- This piece holds up the tail of a 10 g vibrating toy on two feet, left and right. Pupils fix it with school-bench tools.
- Datum: a point on the flat underside of the toy's board, on its centreline; x to the right, y to the tail, z up. The table is tilted 5° to the board.
- Feet: centres of the tips at x = ±20.25, y = 21, z = -18.6.
- The board is free for fixing within 9 mm of the datum, on the side y > 0. A 1 mm wire of the front legs lies along x, against the plane y = 0, and the two should align each other.
- Bare electric leads, 0.5 mm thick, cross at y = 8.5: z = -0.3 from x = ±6 outward, falling to z = -3.6 at x = ±3.5. Keep 1 mm clear.
- Load: 3.2 N up on each foot when a finger presses the toy, with no lasting bend; also 0.27 N of shaking at 8,000 a minute.
- 5 to 60 °C. 5,000 a year.

One wire from foot to foot ties the two legs together, so their sideways moments cancel within it and don't load the fixing.

The corner of each knee lies at x = ±5, y = 5, which puts the foot 23.3 mm out along the table. The press then gives 3.2 N x 23.3 mm = 75 N mm. In 1 mm wire that is 760 MPa, which spring steel takes elastically. The shaking, shared by both feet, adds only about 32 MPa.

Between the knees the wire forms a flat U with 4.1 mm of straight back. Pressed flat on the board, it sets height and lean without a jig, and its straight back butts against the front wire to square the pair. The whole U lies within the free area, so a mound of hot glue can bury it. The legs pass the bare leads with 1.7 mm to spare.

A wire former makes it from about 73 mm of wire, with all four bends at 2 mm radius. The rims of both ends are rounded to 0.3 mm radius, because a plain cut leaves a sharp, burred rim on stiff wire that pupils handle. The rounding lowers the tail by only about 0.1 mm.

The part in build123d (millimetres):

```python
"""Rear leg pair."""

import math
from build123d import *

PANEL_Z = 15  # its front edge above the table
PANEL_TILT = 5  # nose down, toward the sun
BOND_LINE = 0.05  # glue between the wire and the board
LEG_D = 1
LEG_BEND_R = 2
LEG_END_R = 0.3  # rounds the rims of the feet, which pupils handle
LEG_SPAN = 46  # front feet, under the panel's front edge, to rear feet
REAR_STANCE = 40.5
SADDLE_Y = 23.5
SADDLE_W = 7  # its back, between the corners of the bends
SADDLE_L = 5  # from the back to the knees
KNEE_X = 5  # where each leg leaves the board
SADDLE_BACK = (LEG_D + BOND_LINE) / 2
SADDLE_Z = -LEG_D / 2 - BOND_LINE
PANEL = Pos(0, 0, PANEL_Z) * Rot(PANEL_TILT, 0, 0)
SADDLES = PANEL * Pos(0, SADDLE_Y)


def wire_path(corners):
    """Straights and arcs through the corners (x, y, z, bend radius) of a bent wire."""
    points = [Vector(corner[:3]) for corner in corners]
    with BuildLine() as path:
        start = points[0]
        for before, point, after, corner in zip(points, points[1:], points[2:], corners[1:]):
            way_in, way_out = (point - before).normalized(), (after - point).normalized()
            setback = corner[3] * math.tan(math.radians(way_in.get_angle(way_out) / 2))
            Line(start, point - way_in * setback)
            start = point + way_out * setback
            TangentArc(point - way_in * setback, start, tangent=way_in)
        Line(start, points[-1])
    return path.wire()


def leg_path(stance, foot_y, way):
    """Corners of a leg pair, from a foot on the table up round the saddle and down to the other; way is -1 toward the head, 1 toward the tail."""
    knee = Vector(KNEE_X, way * SADDLE_L, SADDLE_Z)
    slant = (Vector(stance / 2, foot_y) - (SADDLES * Pos(knee)).position).normalized()
    foot = (SADDLES.inverse() * Pos(stance / 2, foot_y, LEG_D / 2 * math.hypot(slant.X, slant.Y))).position  # a plain cut end would stand on its rim; the rounding lets it down by about 0.1
    half = [(SADDLE_W / 2, way * SADDLE_BACK, SADDLE_Z, LEG_BEND_R), (*knee, LEG_BEND_R), (*foot, 0)]
    return [(-x, y, z, r) for x, y, z, r in half[::-1]] + half


REAR_LEG_PATH = leg_path(REAR_STANCE, LEG_SPAN, 1)
corners = REAR_LEG_PATH
d = LEG_D

path = wire_path(corners)
with BuildPart() as wire:
    with BuildSketch(Plane(path @ 0, z_dir=path % 0)):
        Circle(d / 2)
    sweep(path=path)
    fillet(wire.edges().sort_by(Axis.Z)[:2], LEG_END_R)  # the two lowest edges are the feet's rims

result = wire.part
```
